Thirty-three steel wires, 5 to 8 mm thick and 50 mm apart, lie across this piece while a lift raises them; together they press on it with up to 600 N. Their centres must lie 58 mm, give or take 2 mm, above the lift's table, and a wire that arrives 20 mm to one side has to find its place. The table is 1080 mm long and has four M8 threads at 225 and 475 mm either side of its middle, 34 mm in front of its centreline, along which other screw heads reach 8 mm forward. Three magnetic bars, 16 mm high with an M5 screw at every wire, hold the wires down from just below. The lift works in scale and dust; 60 pieces are needed a year.

All the notches have to keep one pitch, so they are laser-cut in one blank from one datum. The blank is 5 mm S235, folded into an angle: the upright leg carries the wires, and the 42 mm foot bolts to the table in front of its screw heads.

Each notch is a 90 degree V, 22 mm deep to its rounded root, with only 2 mm of tip between neighbours, so a stray wire slides in from up to 24 mm away. The root radius of 4.5 mm is larger than the thickest wire's. Every size rests on the bottom, with its centre 57.4 to 58.9 mm above the table.

The comb is 1654 mm long and overhangs the table by 287 mm at each end. The folded foot stiffens it there, and the stress stays below 10 MPa. M5 threads 46 mm up put the magnets' top edge about 1 mm below the notch roots.

The part in CadQuery (millimetres):

```python
"""Lift comb. An angle with the notches in its upright leg; its back is y = 0, 15 in front of the table's centreline, and the table's top is z = 0."""

import cadquery as cq

CLEAR = {3: 3.4, 4: 4.5, 5: 5.5, 6: 6.6, 8: 9, 10: 11, 12: 13.5}  # clearance holes by thread
WIRES = 33
WIRE_PITCH = 50
WIRE_XS = [(k - WIRES // 2) * WIRE_PITCH for k in range(WIRES)]
COMB_L, COMB_T, NOTCH_DEPTH, NOTCH_R, TIP_W = 1700, 5, 24, 4.5, 2
LIFT_COMB_Y, LIFT_COMB_H, LIFT_COMB_LEG, LIFT_COMB_R, LIFT_COMB_BOLT_Y, LIFT_COMB_BOLT_XS = -15, 77, 42, 6, -34, (-475, -225, 225, 475)
MAGNET_Z = 46


def folded(leg, height, t, radius):
    """The section of a bent sheet, with that inside radius."""
    bend = radius + t
    return (
        cq.Workplane("YZ")
        .moveTo(-leg, 0)
        .lineTo(-bend, 0)
        .tangentArcPoint((0, bend), relative=False)
        .lineTo(0, height)
        .lineTo(-t, height)
        .lineTo(-t, bend)
        .tangentArcPoint((-bend, t), relative=False)
        .lineTo(-leg, t)
        .close()
    )


def notches(top):
    """The 90 degree notches of a comb, with round roots."""
    half = (WIRE_PITCH - TIP_W) / 2
    left = (-half - TIP_W / 4, TIP_W / 4)
    right = (half + TIP_W / 4, TIP_W / 4)
    notch = (
        cq.Sketch()
        .polygon([left, (0, -NOTCH_DEPTH), right, left])
        .vertices("<Y")
        .fillet(NOTCH_R)
        .reset()
    )
    return [notch.moved(cq.Location(cq.Vector(x, top, 0))) for x in WIRE_XS]


comb = folded(LIFT_COMB_LEG, LIFT_COMB_H, COMB_T, LIFT_COMB_R).extrude((COMB_L - WIRE_PITCH) / 2 + TIP_W, both=True)
comb = comb.cut(cq.Workplane("XZ").placeSketch(*notches(LIFT_COMB_H)).extrude(COMB_T))
comb = (
    comb.copyWorkplane(cq.Workplane("XY", origin=(0, 0, COMB_T)))
    .pushPoints([(x, LIFT_COMB_BOLT_Y - LIFT_COMB_Y) for x in LIFT_COMB_BOLT_XS])
    .hole(CLEAR[8], COMB_T)
)
comb = (
    comb.copyWorkplane(cq.Workplane("XZ", origin=(0, -COMB_T, 0)))
    .pushPoints([(x, MAGNET_Z) for x in WIRE_XS])
    .hole(5, COMB_T)
)

result = comb
```
